This is the fixed core of a drone's rotor motor: it holds the windings and both bearings. Heights are from its mounting face.

- **Below:** four M5 screws come up at (±18, ±30) mm. A spigot 31.7 mm across and 1.5 mm high centres the hub; on it sits a 2 mm wave spring that pushes the lower bearing up with 90 N.
- **Bearings:** two, 32 mm outside and 9 mm high, starting at 3.5 and 26.5 mm. The upper one takes all the lift.
- **Stator:** 80 mm bore, 20 mm high, starting at 18 mm. Three phase leads go down at 48.5 mm radius.
- **Around it:** the spinning bell's lower edge is 9 mm up, beyond 60 mm radius. A plastic pod closes round the hub; its hole is 116.6 mm across and its top 7 mm up.

Loads are 314 N of lift and 16 N m of torque. Rain and spray get in. We build 8,000 a year.

Lift pulls the upper bearing upward, so I close its seat with a lip at 35.5 mm that takes the 314 N directly. The lower bearing must follow its spring. One boring pass therefore makes a 31.98 mm press seat above and a 32.01 mm sliding seat below, in line with each other.

The hub is die-cast in A380, which forms flange, bearing tube and stator seat in one piece. The flange is 3.5 mm thick, and six ribs, 3.8 mm thick at the flange and 2 mm at the top, tie the bearing tube to the stator's ring. The stator is glued on a turned 80 mm seat; 16 N m puts only 16,000 / (40 × π × 80 × 20) = 0.08 MPa on the glue.

The phase leads leave through a 10 × 25 mm window. Eight drains keep water from standing in the pockets. The rim is 116 mm across and 7 mm high, which leaves 0.3 mm to the pod all round and 2 mm below the bell.

The part in build123d (millimetres):

```python
"""Stator hub. A flange with the stator's seat and the bearing tube; the phase leads pass a window, and each pocket has a drain. The mounting face is at z = 44."""

import math
from build123d import *

def sin(degrees):
    return math.sin(math.radians(degrees))


def cos(degrees):
    return math.cos(math.radians(degrees))


def tan(degrees):
    return math.tan(math.radians(degrees))


Z = Vector(0, 0, 1)
CUT = Mode.SUBTRACT
CLAMP_SCREWS = [(x, y) for x in (-18, 18) for y in (-30, 30)]
HUB_Z, HUB_RIM_Z, HUB_D, STATOR_Z = 44, 51, 116, 62
STATOR_BORE = 80
STATOR_H = 20
BEARING_D = 32
BEARING_H = 9
SPACER_H = 14
BEARING_SEAT, BEARING_SLIDE = BEARING_D - 0.02, BEARING_D + 0.01  # N7 above, H7 below
SPIGOT_H = 1.5
WAVE_H = 2
HUB_DRAINS = [*[(24.5 * cos(a), 24.5 * sin(a)) for a in (0, 70, 110, 180, 250, 290)], (0, -48.5), (0, 48.5)]
HUB_FLANGE = 3.5
FACE_STOCK = 0.5
BEARING_Z = HUB_Z + SPIGOT_H + WAVE_H
LIP_Z = BEARING_Z + 2 * BEARING_H + SPACER_H
PHASE_X = 48.5
PHASE_WINDOW = (10, 25)
METRIC = {3: (0.5, 5.5, 2.5, 5.5, 2.4, 4), 4: (0.7, 7, 3, 7, 3.2, 5), 5: (0.8, 8.5, 4, 8, 4.7, 6.2), 6: (1, 10, 5, 10, 5.2, 7),
          8: (1.25, 13, 6, 13, 6.8, 9.2)}


def rect(x0, x1, y0, y1):
    return [(x0, y0), (x1, y0), (x1, y1), (x0, y1)]


def centred(length, width, x=0, y=0):
    return rect(x - length / 2, x + length / 2, y - width / 2, y + width / 2)


def outline(corners, radius=0, inset=0, plane=Plane.XY):
    """A sketch through corners (x, y) or (x, y, radius), rounded, with each side moved inward by inset."""
    points = [Vector(p[0], p[1]) for p in corners]
    hand = math.copysign(1, sum(a.cross(b).Z for a, b in zip(points, points[1:] + points[:1])))
    turns = []
    for k, (corner, point) in enumerate(zip(corners, points)):
        before, after = (point - points[k - 1]).normalized(), (points[(k + 1) % len(points)] - point).normalized()
        point += Z.cross(before + after) * (hand * inset / (1 + before.dot(after)))
        r = corner[2] if len(corner) > 2 else radius
        if r:
            r = max(r - inset * hand * math.copysign(1, before.cross(after).Z), 0.3)
            half = before.get_angle(after) / 2
            turns.append((point - before * r * tan(half), point + (after - before).normalized() * (r / cos(half) - r), point + after * r * tan(half)))
        else:
            turns.append((point,))
    edges = []
    for last, turn in zip(turns[-1:] + turns, turns):
        edges.append(Edge.make_line(last[-1], turn[0]))
        if len(turn) == 3:
            edges.append(Edge.make_three_point_arc(*turn))
    return plane * Face(Wire(edges))


def pad(corners, z0, z1, draft=0, radius=0, inset=0, plane=Plane.XY, mode=Mode.ADD):
    """Extrudes an outline from z0 to z1; draft narrows it on the way."""
    foot = outline(corners, radius, inset, plane.offset(z0))
    if draft:
        loft([foot, outline(corners, radius, inset + abs(z1 - z0) * tan(draft), plane.offset(z1))], ruled=True, mode=mode)
    else:
        extrude(foot, z1 - z0, dir=plane.z_dir, mode=mode)


def boss(at, along, d, length, draft=0, mode=Mode.ADD):
    """A round boss from a point; draft narrows it on the way."""
    plane = Plane(at, z_dir=along)
    add(Solid.make_cone(d / 2, d / 2 - length * tan(draft), length, plane) if draft else Solid.make_cylinder(d / 2, length, plane), mode=mode)


def bore(at, along, d, depth, draft=0):
    boss(at, along, d, depth, draft, CUT)


def turned(profile, mode=Mode.ADD):
    """Revolves corners (radius, z) about z."""
    revolve(outline(profile, plane=Plane.XZ), Axis.Z, mode=mode)


def hole(at, along, d, depth, **more):
    """A drilled hole; along points into the metal."""
    return {"at": tuple(at), "along": tuple(along), "d": d, "depth": depth, **more}


def tapped(at, along, thread, length):
    pitch = METRIC[thread][0]
    return hole(at, along, round(thread - pitch, 1), length + 2 * pitch, tap=thread, tap_depth=length)


def drill(holes):
    """Cuts drilled, reamed and tapped holes, each with its drill's point."""
    cutters = []
    for h in holes:
        r = h.get("ream", h["d"]) / 2
        thread = [(h["tap"] / 2, 0), (h["tap"] / 2, h["tap_depth"]), (r, h["tap_depth"])] if "tap" in h else [(r, 0)]
        section = outline([(0, 0), *thread, (r, h["depth"]), (0, h["depth"] + r / tan(59))], plane=Plane.XZ)
        cutters.append(Plane(h["at"], z_dir=h["along"]) * Solid.revolve(section, 360, Axis.Z))
    add(cutters, mode=CUT)


def stator_hub_holes():
    return [tapped((x, y, HUB_Z), Z, 5, 17) for x, y in CLAMP_SCREWS]


def bearing_bore():
    """Diameter and z: the lower bearing slides, the upper one is pressed in under the lip."""
    return [(BEARING_SLIDE, HUB_Z + 0.5), (BEARING_SLIDE, LIP_Z - BEARING_H - 2), (BEARING_SEAT, LIP_Z - BEARING_H - 1), (BEARING_SEAT, LIP_Z)]


cast = False

top, r, foot, web = STATOR_Z + STATOR_H, STATOR_BORE / 2, HUB_Z - FACE_STOCK, HUB_Z + HUB_FLANGE
with BuildPart() as hub:
    turned([(15.6, foot), (HUB_D / 2 + 0.6, foot), (HUB_D / 2 + 0.3, HUB_RIM_Z), (HUB_D / 2 - 3, HUB_RIM_Z), (HUB_D / 2 - 3.4, web),
            (r + 2.4, web, 1), (r + 2, STATOR_Z + 0.5), (r + 0.9, STATOR_Z + 0.5), (r + 0.4, top), (r - 2.2, top), (r - 2.9, web, 1.5),
            (20.5, web, 1.5), (19.5, top), (13.5, top), (13.8, LIP_Z - 0.5), (14.6, LIP_Z - 0.5)])
    for x, y in CLAMP_SCREWS:
        boss((x, y, HUB_Z + 1), Z, 11, 13, 2)
        bore((x, y, foot), Z, 4, 12, 1.5)
    for angle in range(30, 390, 60):
        pad(rect(17, r, -2, 2), HUB_Z + 1, top - 8, 2, plane=Plane(Rot(0, 0, angle)))
    pad(centred(*PHASE_WINDOW, PHASE_X), foot, STATOR_Z - 4, -3, 4, mode=CUT)
    for x, y in HUB_DRAINS:
        bore((x, y, foot), Z, 4.2, web - foot, -3)
    if not cast:
        turned([(0, foot), (60, foot), (60, HUB_RIM_Z + 1), (HUB_D / 2, HUB_RIM_Z + 1), (HUB_D / 2, HUB_Z), (BEARING_SLIDE / 2 + 0.5, HUB_Z),
                *[(d / 2, z) for d, z in bearing_bore()], (0, LIP_Z)], CUT)
        turned([(r, STATOR_Z), (r + 5, STATOR_Z), (r + 5, top), (r - 0.5, top), (r, top - 0.5)], CUT)
        drill(stator_hub_holes())

result = hub.part
```
